Under our spraying drone hangs a round well for the tank, and a flange at its foot must hold the small equipment around it. 150 a year.

Datum: the well's axis, nose toward -y.
- The well's wall is 292 mm across and passes through.
- Eight 10 mm rods land from above on a 304 mm circle, the first at +x. M5 screws from below clamp the tank's seat and this part to them.
- Two antennas with M6 studs and 12 mm shoulders: x = ±167, y = 0.
- Radar, M4: (±22, -167), with its lead between them.
- Flow meter, M4: (-22, 167) and (2, 167), with its lead between them.
- Pump bracket, M4: (54, 158) and (74, 149). Pump and bracket weigh 0.4 kg; a stay holds the outer end.

The pump's corner comes to 180 mm from the axis at this height. The tank's weight goes from seat to rods through the screws. Everything gets wet with pesticide.

All neighbours meet this part on level faces, so it can be a flat ring. I cut it by laser from 3 mm 5052-H32 and paint it. No bends or tools are needed.

The inner edge is 292.4 mm across, which lets the well's wall through with 0.2 mm all round and still puts the whole end of each 10 mm rod on metal. The rods' 5.5 mm holes keep 3 mm of land toward that edge.

The outside is 352 mm across. That leaves 5 mm of metal beyond the outermost M4 hole, holds the antennas' shoulders fully, and passes the pump's corner by 4 mm.

The antennas have 6.6 mm holes, and radar, meter and bracket have 4.5 mm ones. An 8 mm hole between each pair of sensor screws takes the lead straight up. The tank's weight hangs on the M5 screws, whose tightening only squeezes the sheet against the rods, so the ring has just the light equipment to carry.

The part in build123d (millimetres):

```python
"""Carrier flange."""

from collections import namedtuple
from build123d import *

SHELL_R = 146
FLANGE_R = 176
FLANGE_T = 3
TIE_ROD_R = 152
TIE_RODS = 8
WHIP_X, RADAR_SCREWS, METER_AT, METER_SCREWS = 167, [(-22, -167), (22, -167)], (-10, 172, -298), [(-22, 167), (2, 167)]
BRACKET_SCREWS = [(54, 158), (74, 149)]
Z = Vector(0, 0, 1)
CLEAR = {3: 3.4, 4: 4.5, 5: 5.5, 6: 6.6}
Bore = namedtuple("Bore", "at along d depth blind pitch ream", defaults=(False, 0, False))


def drill(holes):
    """Cuts the holes into the piece that is being built; a blind thread has three pitches of core hole under it."""
    cutters = []
    for h in holes:
        mouth = Plane(h.at, z_dir=h.along)
        cutters.append(Solid.make_cylinder(h.d / 2, h.depth, mouth))
        if h.blind and h.pitch:
            cutters[-1] += Solid.make_cylinder((h.d - h.pitch) / 2, h.depth + 3 * h.pitch, mouth)
    add(cutters, mode=Mode.SUBTRACT)


def both(half):
    return (-half, half)


def flat(at, spot):
    """Where a spot of a placed piece lies in the plan."""
    return tuple((at * Pos(*spot)).position)[:2]


TIE_SPOTS = [flat(Rot(0, 0, 360 / TIE_RODS * k), (TIE_ROD_R, 0)) for k in range(TIE_RODS)]


def down(spots, d, top, depth):
    return [Bore((x, y, top), -Z, d, depth) for x, y in spots]


FLANGE_LEADS = [(METER_AT[0], METER_SCREWS[0][1]), (0, RADAR_SCREWS[0][1])]
FLANGE_HOLES = (down(TIE_SPOTS, CLEAR[5], FLANGE_T, FLANGE_T) + down([(x, 0) for x in both(WHIP_X)], CLEAR[6], FLANGE_T, FLANGE_T)
                + down(RADAR_SCREWS + METER_SCREWS + BRACKET_SCREWS, CLEAR[4], FLANGE_T, FLANGE_T) + down(FLANGE_LEADS, 8, FLANGE_T, FLANGE_T))

with BuildPart() as flange:
    with BuildSketch():
        Circle(FLANGE_R)
        Circle(SHELL_R + 0.2, mode=Mode.SUBTRACT)
    extrude(amount=FLANGE_T)
    drill(FLANGE_HOLES)

result = flange.part
```
